Datum: floor, midway between the wheels; x forward, y left, z up (mm).
- Encloses the wheeled base of an indoor patrol robot, from z 35 to a seam at z 214.
- Above the seam: a 246 square collar with R14 corners; leave a 1.2 gap.
- Inside: casters sweep R51 about (±190, ±126). Steel corners at z 80 to 86 reach x 239 and −243, y ±196.
- Each side, at y ±219: a round fender of R110.8 about x 0, z 95 plugs in. Its lugs need a way 192 wide down to the hem. So does the wheel behind it, 184 in diameter about x 0, z 92: it stands through the wall, from y ±211 to ±239, when the cover lifts.
- Tail: charging plug, flange 56 x 28, centre z 133; four M3 screws on 72 x 32 about z 139.
- Nose: service opening through (140, ±35, 180), (206, ±57, 112) and (213, ±57, 55).
- The robot turns in a 650 circle. The cover lifts straight up for service.
- Trolley knocks; posts inside back it against a foot.
- 40 a year, with little money for tooling.

Forty large shells a year don't pay for an injection mould, so this is one vacuum forming in ABS, 3 mm thick, over a single tool. The 3 mm is the wall after forming, not the sheet. With a 50 mm margin to the clamps, about 0.32 m² of sheet stretches over 0.59 m², so a 3 mm sheet would thin to about 1.7 mm. It takes a 6 mm sheet, which ends at about 3.3 mm on average and thinner at the corners. The walls lean 3 degrees and everything narrows upward, so the shell leaves the tool, and later the robot, in the same direction.

Four lobes wrap the casters and steel corners. Between them the nose and tail are drawn in, which leaves the plug sheltered. The farthest corner is about 297 mm from the centre, so the base turns in 594 mm.

The top runs into the square neck, which stops 0.6 mm below the seam's middle; the collar gives the other half of the gap.

The openings are routed and the screw holes drilled after forming. The arches are R111, 0.2 mm clear of the fenders, and open to the hem over 192 mm. The plug window is 57.2 x 29.2 mm, 0.6 mm clear a side, with four 3.4 mm holes around it. The service opening has 11 mm corners, which suit a router and don't start cracks.

The part in CadQuery (millimetres):

```python
"""Base cover."""

import math
import cadquery as cq

HEM_Z = 35
NECK_Z = 214
WALL = 3
SEAM = 1.2
DRAFT = 3
NECK = 246
NECK_CORNER = 14
NECK_ROOT = 5
SIDE_Y, TAIL_X = 219, -224  # the base's flat sides and the recess in its tail, at the hem
BASE_RIBS = [
    (214, 0, 85, 5, 126, 64, 178, 105, 0, 188),
    (214, 30, 85, 5, 126, 64, 178, 105, 30, 188),
    (214, 55, 85, 5, 126, 64, 178, 105, 50, 188),
    (214, 69, 85, 5, 126, 64, 178, 105, 56, 188),
    (232, 82, 88, 7, 138, 70, 177, 105, 62, 191),
    (249, 94, 90, 10, 150, 76, 176, 105, 68, 194),
    (250, 118, 90, 10, 152, 76, 177, 105, 78, 195),
    (246, 158, 88, 11, 148, 76, 176, 105, 92, 195),
    (226, 198, 92, 13, 150, 72, 178, 103, 103, 195),
    (184, 215, 118, 9, 168, 52, 184, 90, 105, 197),
    (140, SIDE_Y, 152, 8, 184, 34, 190, 76, 105, 199),
    (95, SIDE_Y, 176, 10, 197, 26, 200, 58, 105, 202),
    (48, SIDE_Y, 194, 10, 209, 22, 210, 32, 105, 205),
    (0, SIDE_Y, 200, 10, 213, 22, 213, 0, 105, 206),
    (-48, SIDE_Y, 194, 10, 208, 22, 209, -32, 105, 205),
    (-90, SIDE_Y, 174, 9, 192, 24, 196, -56, 105, 201),
    (-118, SIDE_Y, 162, 8, 182, 26, 187, -70, 105, 197),
    (-136, 216, 156, 8, 177, 26, 183, -80, 105, 195),
    (-184, 192, 144, 7, 167, 30, 176, -92, 105, 193),
    (-232, 168, 128, 8, 156, 34, 169, -100, 104, 191),
    (-252, 157, 122, 9, 153, 40, 169, -104, 100, 190),
    (-253, 138, 122, 8, 156, 38, 169, -105, 90, 190),
    (-253, 114, 122, 8, 158, 38, 170, -105, 78, 190),
    (-252, 98, 124, 8, 159, 36, 171, -105, 70, 190),
    (-238, 87, 130, 6, 163, 33, 173, -105, 64, 190),
    (TAIL_X, 76, 146, 7, 171, 28, 176, -105, 58, 190),
    (TAIL_X, 63, 162, 8, 175, 24, 177, -105, 52, 190),
    (TAIL_X, 32, 164, 8, 175, 22, 177, -105, 30, 190),
    (TAIL_X, 0, 164, 8, 175, 22, 177, -105, 0, 190),
]
LEAN = math.tan(math.radians(DRAFT))
FENDER_Z = 95
ARCH_R = 111
ARCH_SILL = 8
ARCH_MOUTH = (192, 20)
HATCH_CORNERS, HATCH_R, HATCH_TILT = ((140, 35, 180), (206, 57, 112), (213, 57, 55)), 11, 45  # left half; it comes off forward and upward
PLUG_Z = 139
PLUG_SCREWS = (72, 32)
PLUG_FLANGE = (56, 28)
PLUG_DROP = 6
CLEAR = {3: 3.4, 4: 4.5, 5: 5.5, 6: 6.6, 8: 9}  # clearance holes


def smoothed(points, closed):
    """Twice as many points, nearer to the smooth curve that the given ones guide."""
    count, out = len(points), []
    for k, p in enumerate(points):
        before, after = points[k - 1], points[(k + 1) % count]
        out += [(before + p * 6 + after) / 8 if closed or 0 < k < count - 1 else p, (p + after) / 2]
    return out if closed else out[:-1]


def base_form(inset=0):
    """The lobed base, lofted through rings that cross its ribs; with an inset, the room inside."""
    rows = BASE_RIBS + [(x, -y, *rest, end_x, -end_y, end_z) for x, y, *rest, end_x, end_y, end_z in BASE_RIBS[-2:0:-1]]
    ribs = []
    for k, (x, y, wall_z, back, edge_z, run, crown_z, *end) in enumerate(rows):
        hem, end = cq.Vector(x, y, 0), cq.Vector(*end)
        inward = (cq.Vector(end.x, end.y, 0) - hem).normalized()
        along = (cq.Vector(*rows[(k + 1) % len(rows)][:2]) - cq.Vector(*rows[k - 1][:2])).normalized()
        square = cq.Vector(-along.y, along.x, 0)
        wall = [hem + square * (LEAN * (z - HEM_Z)) + cq.Vector(0, 0, z) for z in (HEM_Z, wall_z - 20, wall_z)]
        top = [
            hem + square * back + cq.Vector(0, 0, edge_z),
            hem + inward * run + cq.Vector(0, 0, crown_z),
            end,
            cq.Vector(end.x * 0.8, end.y * 0.8, NECK_Z - 14),
        ]
        ribs.append(smoothed(smoothed(wall + top, False), False))
    rings = [smoothed(ring, True) for ring in zip(*ribs)]
    count = len(rings[0])
    breaks = [16, 40, count - 40, count - 16, count + 16]  # the four corners
    wires = []
    for j, ring in enumerate(rings):
        lower, upper = rings[max(j - 1, 0)], rings[min(j + 1, len(rings) - 1)]
        points = [
            p - (ring[(k + 1) % count] - ring[k - 1]).cross(upper[k] - lower[k]).normalized() * inset
            for k, p in enumerate(ring)
        ]
        if j in (0, len(rings) - 1):
            points = [cq.Vector(p.x, p.y, ring[0].z - inset * bool(j)) for p in points]
        edges = [
            cq.Edge.makeSpline(
                [points[k % count] for k in range(a, b + 1)],
                tangents=[(points[(k + 1) % count] - points[(k - 1) % count]) / 2 for k in (a, b)],
                parameters=list(range(a, b + 1)),
                scale=False,
            )
            for a, b in zip(breaks, breaks[1:])
        ]
        wires.append(cq.Wire.assembleEdges(edges))
    return cq.Solid.makeLoft(wires)


def base_body(inset, top):
    """The base with its square neck."""
    root = NECK_Z - 44
    grow = LEAN * (NECK_Z - root) - inset
    section = cq.Sketch().rect(NECK + 2 * grow, NECK + 2 * grow).vertices().fillet(NECK_CORNER + grow)
    neck = cq.Workplane("XY", origin=(0, 0, root)).placeSketch(section).extrude(top - root, taper=DRAFT)
    return (
        cq.Workplane(obj=base_form(inset))
        .union(neck)
        .edges("%BSPLINE")
        .filter(lambda e: all(max(abs(p.X), abs(p.Y)) < NECK / 2 + 7 for p in e.Vertices()))
        .filter(lambda e: root < e.positionAt(0.5).z < top - 1 and abs(e.tangentAt(0.5).z) < 0.9)
        .fillet(NECK_ROOT + inset)
    )


def tail_x(z):
    return TAIL_X + LEAN * (z - HEM_Z)


PLATE_PLACE = cq.Plane(origin=(tail_x(PLUG_Z), 0, PLUG_Z), xDir=(0, -1, 0), normal=(-1, 0, LEAN))
HATCH_AXIS = (math.sin(math.radians(HATCH_TILT)), 0, math.cos(math.radians(HATCH_TILT)))
HATCH_PLACE = cq.Plane(
    origin=(HATCH_CORNERS[0][0], 0, HATCH_CORNERS[0][2]),
    xDir=(HATCH_AXIS[2], 0, -HATCH_AXIS[0]),
    normal=HATCH_AXIS,
)


def arch(side):
    sill = HEM_Z + ARCH_SILL - FENDER_Z
    half = math.sqrt(ARCH_R**2 - sill**2)
    return (
        cq.Workplane("XZ", origin=(0, side * SIDE_Y + 24, FENDER_Z))
        .moveTo(-half, sill)
        .threePointArc((0, ARCH_R), (half, sill))
        .close()
        .extrude(48)
        .edges("|Y")
        .fillet(11)
    )


def plug_window():
    return (
        cq.Workplane("XY")
        .box(16, PLUG_FLANGE[0] + 1.2, PLUG_FLANGE[1] + 1.2)
        .edges("|X")
        .fillet(4.6)
        .translate(PLATE_PLACE.toWorldCoords((0, -PLUG_DROP, 0)))
    )


def hatch():
    """The opening in the nose, cut along the way that the hatch comes off."""
    half = [HATCH_PLACE.toLocalCoords(cq.Vector(*p)).toTuple()[:2] for p in HATCH_CORNERS]
    return (
        cq.Workplane(HATCH_PLACE)
        .workplane(offset=-45)
        .polyline([(x, -y) for x, y in half] + half[::-1])
        .close()
        .extrude(90)
        .edges(cq.selectors.ParallelDirSelector(cq.Vector(*HATCH_AXIS)))
        .fillet(HATCH_R)
    )


part = base_body(0, NECK_Z - SEAM / 2).cut(base_body(WALL, NECK_Z + 10))
for side in (1, -1):
    mouth = (
        cq.Workplane("XY", origin=(0, side * (SIDE_Y - WALL / 2), HEM_Z - 1))
        .slot2D(*ARCH_MOUTH)
        .extrude(ARCH_SILL + 3)
    )
    part = part.cut(arch(side)).cut(mouth)
part = part.cut(plug_window()).cut(hatch())
screws = (
    cq.Workplane(PLATE_PLACE)
    .workplane(offset=3)
    .rarray(*PLUG_SCREWS, 2, 2)
    .circle(CLEAR[3] / 2)
    .extrude(-10)
)

result = part.cut(screws)
```
